The column that steadies an upright screen on a mobile robot is a 30×60 mm steel tube, and needs a base that joins it to the deck. Measured from the tube's centre, with y along its 60 mm side, the deck has M8 weld nuts at x −11.5 and 30.5, y ±75, and two 6 mm dowels at x 30.5, y ±45; 4 mm gussets run out from the tube to y ±82. A wall stands at x −43 and the screen's foot begins at x 55. Someone may push the column with 100 N along y, 1,148 mm above the deck, on any of the 150 robots built a year.

The push puts 115 N m on the joint. Over screws 150 mm apart, that pulls the two far ones with about 385 N each. Such a screw lies up to 30.5 mm from the gusset's line; even if a strip only 30 mm wide carried it, 11.7 N m over 320 mm³ gives 37 MPa in an 8 mm plate.

S235 plate is laser cut to 66×176 mm, which takes in the gussets' ends and all four screws and keeps clear of wall and screen. The plate reaches further on the screen's side, where the dowels stand beside the tube.

The screw holes are 9 mm, so they don't locate. The dowel holes do: they are reamed to 6.1, a slip fit that puts the column back in the same place after service.

The model, in CadQuery:

```python
"""Column foot. The origin is the middle of the plate's underside; the tube's centre stands at x = -9.5, y = 0, and the screen is toward +x. FOOT_X and CORE_Y are the plate's place on the robot."""

import cadquery as cq

SKIN = 1.5
THICK = 8
CLEAR = {3: 3.4, 4: 4.5, 5: 5.5, 6: 6.6, 8: 9}  # ISO 273 clearance holes
COLUMN_FRONT = -20
CORE_D = 60
CORE_Y = COLUMN_FRONT + SKIN + CORE_D / 2
FOOT_X, FOOT_L, FOOT_W, FOOT_HOLES = -366, 66, 176, (42, 150)
DOWEL_SLIP = 6.1


def row(count, pitch, about=0):
    return [about + (k - (count - 1) / 2) * pitch for k in range(count)]


FOOT_DOWELS = [(FOOT_X + 21, y) for y in row(2, 90, CORE_Y)]

foot = (
    cq.Workplane("XY")
    .rect(FOOT_L, FOOT_W)
    .extrude(THICK)
    .edges("|Z")
    .fillet(6)
    .faces(">Z")
    .workplane(origin=(0, 0, THICK))
    .rarray(*FOOT_HOLES, 2, 2)
    .hole(CLEAR[8])
    .faces(">Z")
    .workplane(origin=(0, 0, THICK))
    .pushPoints([(x - FOOT_X, y - CORE_Y) for x, y in FOOT_DOWELS])
    .hole(DOWEL_SLIP)
)

result = foot
```
